- Floor of a small four-wheeled research car; 100 a year, indoors.
- Datum: top face, midway between axles 326 mm apart; x left, y rearward, mm. The top is 25.5 above the floor.
- Gearboxes, 2.9 tapping screws: x ±11, y ±141 and ±185.
- M3 posts: (±66, ±88) and (±20, -101).
- Servo mount, tapping: (20, -17), (28.5, -65). Gear guard, tapping: (-30.5, 99), (-30.5, 107.5).
- Motor mount, M3: (-14.8, 87), (-38.8, 87); slides ±0.8 in x to set the gears.
- Battery boxes, M3: (±110, -84), (±110, 92); ±0.8 in x.
- The motor, over y 13 to 83, needs air from below.
- Suspension arms swing outside x ±24 at |y| 141 to 185, from 5 above the top. Tyres sweep outside x ±80 beyond |y| 105.
- Load: 4.2 Nm of sag, tripled over bumps. A strut 60 above takes the compression.
- The car settles 4 and needs 15 of clearance, screw heads included.

With the strut above, this plate takes the sag in tension: 3 x 4.2 Nm / 60 mm = 210 N. Beside the motor's opening 36 x 3.04 mm of metal remains, so that is only 2 MPa. Bending counts for more, since no diagonal joins plate and strut. The posts at |y| 88 stand 75 mm inside the axles, so each end carries 3 x 4.2 Nm / 75 mm = 168 N. Over the 53 mm to the gearboxes' first screws that makes at most 8.9 Nm. Beside those two holes 28.6 x 3.04 mm remains, so the stress is up to about 200 MPa; 6061-T6 yields at about 275. Bending and the screw heads set the thickness. At 2 mm the stress could reach 470 MPa. An M3 countersink 6.8 mm wide is 1.7 mm deep and leaves 1.3 mm under it; a 2 mm plate would leave 0.3 mm.

I laser the outline from 6061-T6, then drill and countersink the holes and anodise it. Countersunk heads keep most of the underside flush. Motor mount and battery boxes get slots that allow 0.8 mm each way, so their screws have button heads. These stand 1.7 mm down and still leave about 17 mm of clearance.

Ears reach out to x ±118 under the boxes. Beyond |y| 138 the plate narrows to 35 mm to stay clear of the suspension arms. Bending is hardest on it there, so it should get no narrower. A 64 x 70 mm opening gives the motor its air.

CAD program (CadQuery, mm):

```python
"""Chassis plate. z = 0 is its top."""

import math

import cadquery as cq

WHEELBASE = 326
PLATE_T = 3.04
CLEAR = {2.5: 2.9, 3: 3.4, 4: 4.5}  # ISO 273 medium
CSK_D = 6.8
TAPPING_CSK_D, TAPPING_HOLE = 5.6, 3.2  # for ISO 14586 ST2.9
BOX_Y = 4
BOX_FOOT = (110, 88)  # x and y of the screws between its floor and the chassis plate
PLATE_WAIST, PLATE_SHOULDER, PLATE_NECK, PLATE_NOSE_HALF, PLATE_END = 50, 75, 138, 17.5, 191
PLATE_VENT, PLATE_VENT_Y = (64, 70), 32  # under the motor
PLATE_EAR, PLATE_EAR_Y = 118, (78, 100)  # under the side boxes
BOX_FEET = [(s * BOX_FOOT[0], BOX_Y + t * BOX_FOOT[1]) for s in (1, -1) for t in (-1, 1)]
SETTING = 0.8  # each way: the slots for the motor mount and the side boxes
POSTS = [(s * 66, t * 88) for s in (1, -1) for t in (1, -1)]
CASE_FEET = [(s * 11, t * 22) for t in (1, -1) for s in (1, -1)]  # x, y of a gearbox's screws, from the middle of its axle
PLATE_CASE_SCREWS = [(x, t * WHEELBASE / 2 + y) for t in (-1, 1) for x, y in CASE_FEET]
PINION_BEARINGS = (25.5, 38)
SMALL_BEARING = (8, 16, 5)
SPUR_M = 0.8
PINION_TEETH = 13
SPUR_TEETH = 54
SPUR_W = 8
DRIVE_CUP_Z = (PINION_BEARINGS[1] + SMALL_BEARING[2], 44, 56, 69)  # nose, hub, cup, mouth
SPUR_Y = WHEELBASE / 2 - DRIVE_CUP_Z[2] - SPUR_W
MOTOR_X = -SPUR_M * (PINION_TEETH + SPUR_TEETH) / 2
MOTOR_Y = 83
MOUNT_T = 8
MOUNT_FEET = 24
HOOD_FEET = [(-30.5, 0), (-30.5, 8.5)]
CRANK_X = 20
CRANK_Y = 62
SERVO_HOLES = (10, 48)
SERVO_OFFSET = 10
SERVO_LINK_L = 50
SERVO_Y = -WHEELBASE / 2 + CRANK_Y + SERVO_LINK_L  # its output
SERVO_MOUNT_FEET = [(0, SERVO_HOLES[1] / 2), (8.5, -SERVO_HOLES[1] / 2)]
SERVO_FEET = [(CRANK_X + x, SERVO_Y + SERVO_OFFSET + y) for x, y in SERVO_MOUNT_FEET]
MOTOR_FEET = [(MOTOR_X + s * MOUNT_FEET / 2, MOTOR_Y + MOUNT_T / 2) for s in (1, -1)]
CRANK_POSTS = [(s * CRANK_X, -WHEELBASE / 2 + CRANK_Y) for s in (1, -1)]
TAPPING_FEET = PLATE_CASE_SCREWS + SERVO_FEET + [(x, SPUR_Y + y) for x, y in HOOD_FEET]
PLATE_HOLES = [(POSTS + CRANK_POSTS, CSK_D, CLEAR[3]), (TAPPING_FEET, TAPPING_CSK_D, TAPPING_HOLE)]  # places, countersink, hole


def mirrored(half):
    """A whole outline from its half at positive x."""
    return half + [(-x, y) for x, y in reversed(half)]


near, far = PLATE_EAR_Y
nose = [(PLATE_WAIST, near - 16, 10), (PLATE_WAIST + 12, near, 6), (PLATE_EAR, near, 4), (PLATE_EAR, far, 4), (PLATE_SHOULDER, far, 8),
        (PLATE_NOSE_HALF + 10, PLATE_NECK - 14, 10), (PLATE_NOSE_HALF, PLATE_NECK, 10), (PLATE_NOSE_HALF, PLATE_END, 4)]
corners = mirrored([(x, -y) for x, y, r in reversed(nose)] + [(x, y) for x, y, r in nose])
plate = cq.Workplane("XY").polyline(corners).close().extrude(-PLATE_T)
for x, y, r in nose:  # each corner in all four quadrants
    plate = (
        plate.edges("|Z")
        .filter(lambda e: math.hypot(abs(e.Center().x) - x, abs(e.Center().y) - y) < 0.01)
        .fillet(r)
    )

# seen from below, y is reversed
underside = cq.Workplane(cq.Plane(origin=(0, 0, -PLATE_T), xDir=(1, 0, 0), normal=(0, 0, -1)))
for spots, d, hole in PLATE_HOLES:
    plate = plate.copyWorkplane(underside).pushPoints([(x, -y) for x, y in spots]).cskHole(hole, d, 90)

plate = (
    plate.copyWorkplane(cq.Workplane("XY"))
    .pushPoints(MOTOR_FEET + BOX_FEET)  # the motor slides to set the gears' mesh
    .slot2D(2 * SETTING + CLEAR[3], CLEAR[3])
    .cutBlind(-PLATE_T)
)
vent = cq.Workplane("XY").center(0, PLATE_VENT_Y).rect(*PLATE_VENT).extrude(-PLATE_T).edges("|Z").fillet(10)

result = plate.cut(vent)
```
